A spraying drone's frame is a rectangle of two long rails and two short members. This is the short member, joining two cast corners. Positions are from its middle.

- Each corner offers a spigot 25.5 mm wide and 55.5 mm high that reaches in from 123 mm to 77 mm. M6 threads in its top and bottom lie at 113 and 87 mm.
- A battery socket stands on top, held from below by two M5 bolts at ±38 mm. Each bolt runs in an 8 mm sleeve through the full height.
- A battery stop sits on one side face with four M5 screws at ±22 mm along and ±18 mm up and down. Only that face can be reached.
- Two rotors at full thrust bend the member by up to 310 N m in the vertical plane.
- Wet, with farm chemicals.
- 4,000 a year. Front and rear should be interchangeable.

The load is steady bending in the vertical plane, so I want a tall closed section. A 30 × 60 mm box with 2 mm walls has a 26 × 56 mm inside, which leaves the spigots 0.5 mm in all for epoxy. Its section modulus is 5,317 mm³, so 310 N m gives 58 MPa. Where the 8.2 mm sleeve holes pierce top and bottom it rises to about 70 MPa, well inside what 6063-T6 bears.

The section is bought extruded, sawn to 246 mm and drilled in a jig. The spigot screws get 6.6 mm holes at 10 and 36 mm from each end, top and bottom. The stop's screws need threads that 2 mm of wall can't give, so four 7 mm holes take blind rivet nuts. Both members get every hole, so either fits front or rear. Anodising protects them from the spray.

The model, in build123d:

```python
"""Cross member."""

import math
from collections import namedtuple
from build123d import *

Bore = namedtuple("Bore", "at along d depth kind", defaults=("through",))
DOWN = (0, 0, -1)
THREAD_PITCH = {3: 0.5, 4: 0.7, 5: 0.8, 6: 1, 8: 1.25, 10: 1.5}
SIDES = (-1, 1)


def tan(degrees):
    return math.tan(math.radians(degrees))


def grid(x, y, centre=0):
    return [(centre + i * x, j * y) for i in SIDES for j in SIDES]


BOX_W, BOX_H, BOX_WALL = 30, 60, 2
CROSS_END = 123
BOX_TOP = BOX_H / 2
SPIGOT_SCREWS = (10, 36)
CRUSH_HOLE = 8.2
BACKSTOP_SCREWS = grid(22, 18)
RIVET_NUT = 7
SOCKET_BOLT = 38


def outline(corners):
    """A face from (x, y) or (x, y, corner radius)."""
    with BuildSketch() as face:
        area = sum(a[0] * b[1] - a[1] * b[0] for a, b in zip(corners, corners[1:] + corners[:1]))
        Polygon(*[c[:2] for c in (corners if area > 0 else corners[::-1])], align=None)
        for c in corners:
            if len(c) > 2:
                fillet(face.vertices().sort_by_distance((c[0], c[1], 0))[0], c[2])
    return face.sketch.face()


def revolved(profile, axis=Axis.Z):
    """A turned shape from (radius, distance along the axis)."""
    face = Plane.XZ * outline(profile) if axis == Axis.Z else outline([(c[1], c[0], *c[2:]) for c in profile])
    return Solid.revolve(face, 360, axis)


def cut(*tools):
    add(list(tools), mode=Mode.SUBTRACT)


def drill(bores):
    tools = []
    for hole in bores:
        r, deep = hole.d / 2, hole.depth
        profile = [(0, -1), (r, -1), (r, deep), (0, deep)]
        if "blind" in hole.kind:
            pitch = THREAD_PITCH[hole.d] if "tapped" in hole.kind else 0
            core, end = r - pitch / 2, deep + 2 * pitch
            profile[3:] = ([(core, deep), (core, end)] if pitch else []) + [(0, end + core * tan(31))]
        tools.append(Plane(hole.at, z_dir=hole.along) * revolved(profile))
    cut(*tools)


def spigot_bores(end):
    """The screw holes at both ends of a box section that lies along x."""
    return [Bore((i * (end - inset), 0, j * BOX_TOP), (0, 0, -j), 6.6, BOX_WALL + 1) for i in SIDES for j in SIDES for inset in SPIGOT_SCREWS]


CROSS_BORES = [*spigot_bores(CROSS_END), *[Bore((i * SOCKET_BOLT, 0, BOX_TOP), DOWN, CRUSH_HOLE, BOX_H + 1) for i in SIDES],
               *[Bore((x, BOX_W / 2, z), (0, -1, 0), RIVET_NUT, BOX_WALL + 1) for x, z in BACKSTOP_SCREWS]]
end = CROSS_END
bores = CROSS_BORES

with BuildPart() as box:
    with BuildSketch(Plane.YZ):
        Rectangle(BOX_W, BOX_H)
        Rectangle(BOX_W - 2 * BOX_WALL, BOX_H - 2 * BOX_WALL, mode=Mode.SUBTRACT)
    extrude(amount=end, both=True)
    drill(bores)

result = box.part
```
